Behind an opening in the front wall of a rotary table's base sits the home switch. Please design the lid that closes this opening. A fitter takes it off with a hex key to reset the switch.

The datum is the middle of four M10 threads in the wall, 20 mm deep, at ±92 mm across and ±30 mm in height. The opening is 156 x 42 mm with 16 mm corner radii, and its middle lies 9 mm above the datum. The wall round it is flat over a width of 246 mm, from 54 mm below the datum to 57 mm above.

Coolant and chips strike the outside all shift. Gear oil splashes the inside, but its level stays 24 mm below the datum, so there is no pressure to hold. We build 20 tables a year, with one lid each.

The lid has to seal against coolant and splashed oil, and still seal after being taken off many times. I use an O-ring of 3 mm cord in a groove 2.4 mm deep. The plate seats metal to metal, so the squeeze is always 0.6 mm, however hard the screws are pulled.

The groove follows a 170 x 72 mm line. It passes outside the opening and inside the four screws, so coolant in the screw holes stays outside the seal. It is centred on the plate although the opening is not, so the plate fits either way up.

Stainless 304 needs no paint, which would chip at the screws and spoil the sealing face. The outline, 216 x 88 mm, is laser cut. Both faces are then milled flat, the groove is milled and the holes are drilled.

At 8 mm thick, 5.6 mm remains over the groove. I estimate that the O-ring bows the plate by 0.03 mm between the screws, still to be tested. At 4 mm it would bow eight times as much.

The part in CadQuery (millimetres):

```python
"""Window plate."""

import cadquery as cq

CLEAR = {4: 4.5, 5: 5.5, 6: 6.6, 8: 9, 10: 11, 12: 13.5, 16: 17.5, 24: 26, 30: 33}  # ISO 273
GROOVE = {2: (1.6, 2.8), 3: (2.4, 4.1), 4: (3.2, 5.4), 5.3: (4.3, 7.2)}  # O-ring grooves by cord: depth, width
WINDOW_PLATE = (216, 88)
WINDOW_PLATE_R = 6
WINDOW_SCREWS = [(s * 92, t * 30) for s in (-1, 1) for t in (-1, 1)]
WINDOW_T, WINDOW_SEAL, WINDOW_SEAL_R, WINDOW_CORD = 8, (170, 72), 23, 3


def window_seal_block(grow, depth):
    x, y = (size + 2 * grow for size in WINDOW_SEAL)
    return cq.Workplane("XY").rect(x, y).extrude(depth).edges("|Z").fillet(WINDOW_SEAL_R + grow)


def face_groove(block, cord):
    """An O-ring's groove along the outline, in the underside at z 0."""
    depth, width = GROOVE[cord]
    return block(width / 2, depth).cut(block(-width / 2, depth))


result = (
    cq.Workplane("XY")
    .rect(*WINDOW_PLATE)
    .extrude(WINDOW_T)
    .edges("|Z")
    .fillet(WINDOW_PLATE_R)
    .cut(face_groove(window_seal_block, WINDOW_CORD))
    .faces(">Z")
    .workplane(origin=(0, 0, WINDOW_T))
    .pushPoints(WINDOW_SCREWS)
    .hole(CLEAR[10])
)
```
